Close the water tank of a mopping robot from below and lead its water to the cloth; 50,000 a year. Datum: floor under the robot's centre, x forward, y left.

The clear PC tank ends at z 5: radius 173, cut straight at x -77, corners 18, walls 2.2. Cloth and tape fill z 0 to 3. A pump ahead of the tank has two 2.4 mm nozzles at z 23, y 52 (out) and y 60 (in). They reach x -82.7 in rubber sleeves that need 4 mm holes. It should empty the tank to the last few millimetres. A 1 mm film will be welded underneath, over x -96.5 to -78.5, with outlets at x -93, y ±35 and ±105; each should drip equally.

The robot drives over 8 mm strips, which may load the front edge with 20 N. The chassis belly is at z 11, from x -74 forward.

It has to be welded to a PC tank, so it is moulded in clear PC. A 2 mm plate carries a tongue 1.5 mm high inside the tank's wall, which locates it for the ultrasonic weld. Flat faces would not weld tight, so the plate has ridges that melt, 0.5 mm high and 0.7 mm wide at their root: on top all round under the middle of the tank's wall, and on the underside round the lanes and bores for the film. There they also part neighbouring lanes and the two bores, so that no water takes a short cut.

Hoses could leak or slip off, so two risers stand on the plate in one block, with 3 × 6.2 mm bores and 4 mm ports facing the nozzles. The inlet riser opens at the back, within 3 mm of the tank's floor. From the other, lanes 1.6 mm wide and 0.8 mm deep run along the underside to the middle and fork twice, so all four ways are equally long. The film closes lanes and bores.

Ahead of the tank a lip 230 mm wide rises at 30° to z 10.6, just under the belly, and lifts the tank over strips. With 20 N at its tip on only 30 mm of width, the stress is 6 × 20 × 12/(30 × 1.7²) = 17 MPa. A slide forms the two ports.

CAD program (CadQuery, mm):

```python
"""Tank bottom. With the pump's two risers, so that no hose lies in the tank."""

import math
import cadquery as cq

DRAFT, TALL = 1.0, 0.6  # degrees: on short faces, on tall ones
WALL = 2.2
SIDES = (1, -1)  # left, right
BODY_R = 173
TRAY_X = -77
TRAY_Z = 5
WING_R = 18
BIN_Z = 14
PUMP_YS = (52, 60)
PUMP_Z = 23
PUMP_HOLE = 4
RISER_X, RISER_L, RISER_W, RISER_WALL, RISER_TOP = -82.8, 3, 6.2, 1.6, 27.5  # the two water passages that the pump plugs into
LANE_XS, LANE_W, LANE_DEPTH = (RISER_X, -89, -93), 1.6, 0.8  # channels under the tank
DRIP_PITCH = 70
SKI_X, SKI_ANGLE, SKI_W = -65, 30, 230  # the lip that lifts the tank over a sill
MOP_T, HOOK_T = 2, 1
UNDER_Z = 11
RIDGE_H, RIDGE_W, RIDGE_LEAN = 0.5, 0.7, 30  # ridges that melt in the ultrasonic welds; RIDGE_LEAN in degrees
LANE_LAND, BORE_LAND = 0.85, 0.55  # from a lane or a bore to the film's ridge


def slope(angle):
    return math.tan(math.radians(angle))


def blocks(spans, start, end, draft=DRAFT):
    """Joined blocks from start to end, each between two x and two y. They narrow on the way by draft."""
    joined = cq.Workplane("XY")
    for x0, x1, y0, y1 in spans:
        block = (
            cq.Workplane("XY", origin=((x0 + x1) / 2, (y0 + y1) / 2, start))
            .rect(abs(x1 - x0), abs(y1 - y0))
            .extrude(end - start, taper=draft)
        )
        joined = joined.union(block)
    return joined


def tray_outline(inset, z):
    radius, wing, edge = BODY_R + 0.2 - inset, WING_R - inset, TRAY_X - inset
    x = edge - wing  # centre of the wing's rounding
    y = math.sqrt((radius - wing) ** 2 - x**2)
    angle = math.atan2(y, x)
    end_x, end_y = radius * math.cos(angle), radius * math.sin(angle)
    mid_x, mid_y = x + wing * math.cos(angle / 2), y + wing * math.sin(angle / 2)
    return (
        cq.Workplane("XY", origin=(0, 0, z))
        .moveTo(edge, -y)
        .lineTo(edge, y)
        .threePointArc((mid_x, mid_y), (end_x, end_y))
        .threePointArc((-radius, 0), (end_x, -end_y))
        .threePointArc((mid_x, -mid_y), (edge, -y))
        .close()
        .val()
    )


def tray(inset, start, end, draft=DRAFT):
    """The tray's outline from start to end. It narrows on the way by draft, or widens if that is negative."""
    end_inset = inset + abs(end - start) * slope(draft)
    return cq.Workplane(obj=cq.Solid.makeLoft([tray_outline(inset, start), tray_outline(end_inset, end)], True))


RISER_BACK, INTAKE_TOP = RISER_X - RISER_L / 2 - RISER_WALL, TRAY_Z + 3
BOTTOM_Z, SKI_TOP = MOP_T + HOOK_T, UNDER_Z - 0.4
SKI = [(TRAY_X, BOTTOM_Z), (SKI_X, BOTTOM_Z + (SKI_X - TRAY_X) * slope(SKI_ANGLE)), (SKI_X, SKI_TOP), (TRAY_X + 0.1 + (SKI_TOP - TRAY_Z) / slope(SKI_ANGLE), SKI_TOP), (TRAY_X + 0.1, TRAY_Z)]


def riser_bores():
    return [(RISER_X - RISER_L / 2, RISER_X + RISER_L / 2, y - RISER_W / 2, y + RISER_W / 2) for y in PUMP_YS]


def intake():
    return [(RISER_BACK - 0.05, RISER_X, PUMP_YS[1] - RISER_W / 2 + 0.3, PUMP_YS[1] + RISER_W / 2 - 0.3)]


def lanes(grow=0):
    """They fork twice, so that the way to each of the four outlets is equally long."""
    half, (first, second, third) = LANE_W / 2 + grow, LANE_XS
    spans = [
        (first - half, first + half, -half, PUMP_YS[0]),
        (second, first, -half, half),
        (second - half, second + half, -DRIP_PITCH - half, DRIP_PITCH + half),
    ]
    for side in SIDES:
        spans.append((third, second, side * DRIP_PITCH - half, side * DRIP_PITCH + half))
        spans.append((third - half, third + half, side * (DRIP_PITCH / 2 - half), side * (1.5 * DRIP_PITCH + half)))
    return spans


def film_rooms(grow=0):
    """What the film's ridge runs round: the lanes, and the two bores with the intake."""
    spans = lanes(LANE_LAND + grow)
    land = BORE_LAND + grow
    for y, back in zip(PUMP_YS, (RISER_X - RISER_L / 2, RISER_BACK - 0.2)):
        spans.append((back - land, RISER_X + RISER_L / 2 + land, y - RISER_W / 2 - land, y + RISER_W / 2 + land))
    return spans


inset = (BIN_Z - TRAY_Z) * slope(DRAFT)
bottom = tray(inset, TRAY_Z, BOTTOM_Z, 3)

# locates it for the ultrasonic weld
rim = tray(WALL + 0.1, TRAY_Z, TRAY_Z + 1.5).cut(tray(WALL + 1.5, TRAY_Z, TRAY_Z + 1.5, -DRAFT))
bottom = bottom.union(rim)

ski = (
    cq.Workplane("XZ")
    .polyline([*SKI, (TRAY_X - 1, TRAY_Z), (TRAY_X - 1, BOTTOM_Z)])
    .close()
    .extrude(SKI_W / 2, both=True)
)
bottom = bottom.union(ski)

riser = [(RISER_BACK, 2 * RISER_X - RISER_BACK, PUMP_YS[0] - RISER_W / 2 - RISER_WALL, PUMP_YS[1] + RISER_W / 2 + RISER_WALL)]
pump_holes = (
    cq.Workplane("YZ", origin=(TRAY_X, 0, 0))
    .pushPoints([(y, PUMP_Z) for y in PUMP_YS])
    .circle(PUMP_HOLE / 2)
    .extrude(RISER_X - TRAY_X)
)
bottom = (
    bottom.union(blocks(riser, TRAY_Z, RISER_TOP, TALL))
    .cut(blocks(riser_bores(), BOTTOM_Z, RISER_TOP - RISER_WALL, TALL))
    .cut(blocks(intake(), BOTTOM_Z, INTAKE_TOP, TALL))
    .cut(pump_holes)
    .cut(blocks(lanes(), BOTTOM_Z, BOTTOM_Z + LANE_DEPTH, 3))
)

# melts under the middle of the tank's wall
middle = (inset + WALL) / 2
wall_ridge = tray(middle - RIDGE_W / 2, TRAY_Z, TRAY_Z + RIDGE_H, RIDGE_LEAN).cut(
    tray(middle + RIDGE_W / 2, TRAY_Z, TRAY_Z + RIDGE_H, -RIDGE_LEAN)
)
bottom = bottom.union(wall_ridge)

# melts into the film
film_ridge = blocks(film_rooms(RIDGE_W), BOTTOM_Z, BOTTOM_Z - RIDGE_H, RIDGE_LEAN).cut(
    blocks(film_rooms(RIDGE_H * slope(RIDGE_LEAN)), BOTTOM_Z - RIDGE_H, BOTTOM_Z, RIDGE_LEAN)
)
bottom = bottom.union(film_ridge)

result = bottom
```
